**Background:** a transformer's core and coils hang from the tank's cover and are lowered blind into the tank. Two upright pins on the floor must catch the core's foot bar, then keep it from swinging on the lorry. This is one pin.

**Requirements**
- Heights are from the floor, which is 4 mm steel; the pin is welded to it.
- The foot bar hangs with its underside at 5 mm and its top at 15 mm.
- Its hole is 18 mm across, opening below to 28 mm at 90°.
- The bar may come down up to 10 mm off centre.
- The bar must stay free to slide up and down.
- Side load: 1.2 kN, in any direction, on one pin.
- Parts of the core begin 40 mm above the floor.
- Works in oil up to 85 °C. 1,000 a year.

Catching comes first. The bar's hole opens to 28 mm, so a pin with a 6 mm tip finds it from (28 - 6) / 2 = 11 mm off centre. From that tip the pin widens over 12 mm of height to its full 16 mm, and so draws the bar into line as it sinks.

The 16 mm shank has 1 mm of play all round in the 18 mm hole, enough to slide without jamming. It stays straight up to 20 mm, 5 mm past the bar's top, so the bar always bears on the cylinder and never on the cone. The whole pin is 32 mm high, 8 mm below the core.

With 1.2 kN at the bar's top edge, 15 mm up, the foot sees 18 N m, or 45 MPa. S235 bears that easily and welds to the floor. It is pointed and parted off bar in a lathe, with a flat foot.

The part in OpenSCAD (millimetres):

```openscad
// Locator.

$fn = 96;

LOCATOR_D = 16;
LOCATOR_H = 32;

points = [[0, 0], [LOCATOR_D / 2, 0], [LOCATOR_D / 2, LOCATOR_H - 12], [3, LOCATOR_H], [0, LOCATOR_H]];

rotate_extrude()
    polygon(points);
```
